This shaft stands still while a drone's propeller motor spins round it; 4,000 a year. Heights are from the face of the motor mount.

The aluminium motor base has a 20.00 mm bore from 0 to 24 mm and must hold the shaft for good. Above it come two 6004 bearings, 20 mm bore, at 24 to 36 and 59 to 71 mm, with a spacer between. Their inner rings slide on and are clamped by a KM4 nut, M20 × 1, 6 mm thick. A cover closes the space at 83 mm. Below the face, the mount has a recess 30.2 mm across and 7 mm deep, which should centre the motor.

Thrust is up to 610 N upward or downward; take it as acting 85 mm off centre, 52 N m. Keep it light. Damp, chemical-laden air.

Three fits on one axis call for a turned part, ground after hardening. I choose 420 stainless: it hardens enough for the bearing seats and resists the damp.

From the bottom, a head 30 mm across and 5 mm thick drops into the mount's recess and centres the motor. It also stops the shaft from pulling up through the base. The next 23 mm is 20.06 mm in diameter, a 0.06 mm press in the base. The bearing length is 19.98 mm, so the inner rings slide on by hand before the nut clamps them. Above 71 mm comes the M20 × 1 thread, with a relief groove 18.5 mm across at its foot so the nut runs down fully. The top ends at 79 mm, 4 mm under the cover.

A 12 mm bore right through takes out over a third of the shank's weight. The bending stress is still only 52,000/684 = 76 MPa.

CAD program (FreeCAD, mm):

```python
"""Motor shaft. It stands still; its head is the motor's pilot in the mount."""

import FreeCAD as App
import Part
from FreeCAD import Vector

SHAFT_D, SHAFT_HEAD, SHAFT_TOP, SHAFT_BORE = 20, (30, 5), 79, 12
SHAFT_RELIEF = (18.5, 2)
JOURNAL_D = 19.98
SHAFT_PRESS = 0.06
BEARING = (20, 42, 12)
BEARING_Z = (24, 59)


def turned(profile):
    """Revolve a profile of (radius, length) about Z."""
    points = [Vector(r, 0, z) for r, z in profile]
    face = Part.Face(Part.makePolygon(points + points[:1]))
    return face.revolve(Vector(0, 0, 0), Vector(0, 0, 1), 360)


def ring(bore, d, low, high):
    foot = Vector(0, 0, low)
    return Part.makeCylinder(d / 2, high - low, foot).cut(Part.makeCylinder(bore / 2, high - low, foot))


BEARING_TOP = BEARING_Z[1] + BEARING[2]
SHAFT_GROOVE = BEARING_TOP - 1.5
SHAFT_PROFILE = [(SHAFT_D / 2 - 0.6, SHAFT_TOP), (SHAFT_D / 2, SHAFT_TOP - 0.6), (SHAFT_D / 2, BEARING_TOP), (JOURNAL_D / 2, BEARING_TOP - 1), (JOURNAL_D / 2, BEARING_Z[0]),
                 ((SHAFT_D + SHAFT_PRESS) / 2, BEARING_Z[0] - 1), ((SHAFT_D + SHAFT_PRESS) / 2, 0), (SHAFT_HEAD[0] / 2, 0), (SHAFT_HEAD[0] / 2, -SHAFT_HEAD[1])]

shaft = turned([(SHAFT_BORE / 2, SHAFT_TOP), *SHAFT_PROFILE, (SHAFT_BORE / 2, -SHAFT_HEAD[1])])
shaft = shaft.cut(ring(SHAFT_RELIEF[0], 30, SHAFT_GROOVE, SHAFT_GROOVE + SHAFT_RELIEF[1]))

result = shaft.removeSplitter()
Part.show(result)
```
